- Needed: 240 a year, six for each measuring machine.
- Job: upright at each corner of a welded frame that carries sheet covers above a granite base.
- Datum: the granite's top, and the post's own axis.
- Below: a flat steel foot whose top is 8 mm above the granite.
- Above: two horizontal box tubes, 30 x 30 x 3 mm, meet the post at right angles. Their top faces are 1319.5 mm above the granite, and the panels lie over them.
- Room: at one corner the nuts of a pleated cover come within 17 mm of the axis, and the sheet that holds them within 19 mm.
- Load: a sixth of an estimated 200 kg of frame and covers, 330 N downward. Nothing that moves or measures touches the frame.

Stock box section does this job with one saw cut at each end. I use the 30 x 30 x 3 mm S235 of the top tubes, so the frame needs one section, and equal walls meet at the welds.

The length is 1319.5 - 8 = 1311.5 mm. The post runs up to the top faces of the horizontal tubes, which butt against its sides, so every cut is square and no mitre is needed.

Strength doesn't set the size. Even standing free, the post would buckle only at about π² x 210,000 x 37,000 / (4 x 1311.5²) = 11 kN, against 330 N. Room sets the upper limit: half of 30 mm leaves 2 mm to the nearest nut, while a 40 mm tube would reach 20 mm from the axis and run into the sheet at 19 mm.

The post has no holes. It is coated with the frame after welding.

CAD program (FreeCAD, mm):

```python
"""Frame post, upright on its axis. z = 0 is its lower end, on the foot, 8 mm above the granite."""

import FreeCAD as App
import Part
from FreeCAD import Vector

PANEL_TOP = 2013
SHEET = 2
TUBE = 30
TUBE_WALL = 3
FRAME_FOOT_T = 8
RIVET_HEAD_T = 1.5
GRANITE_TOP = 690
FRAME_TOP = PANEL_TOP - SHEET - RIVET_HEAD_T


def slab(w, h, zs, r):
    """A rectangle with round corners, extruded."""
    box = Part.makeBox(w, h, zs[1] - zs[0], Vector(-w / 2, -h / 2, zs[0]))
    middle = (zs[0] + zs[1]) / 2
    corners = [e for e in box.Edges if abs(e.CenterOfMass.z - middle) < 0.001]
    return box.makeFillet(r, corners)


def square_tube(w, h, thickness, zs):
    outer = slab(w, h, zs, thickness + 1)
    inner = slab(w - 2 * thickness, h - 2 * thickness, zs, 1)
    return outer.cut(inner)


def make_frame_post():
    return square_tube(TUBE, TUBE, TUBE_WALL, (0, FRAME_TOP - GRANITE_TOP - FRAME_FOOT_T))


result = make_frame_post()
Part.show(result)
```
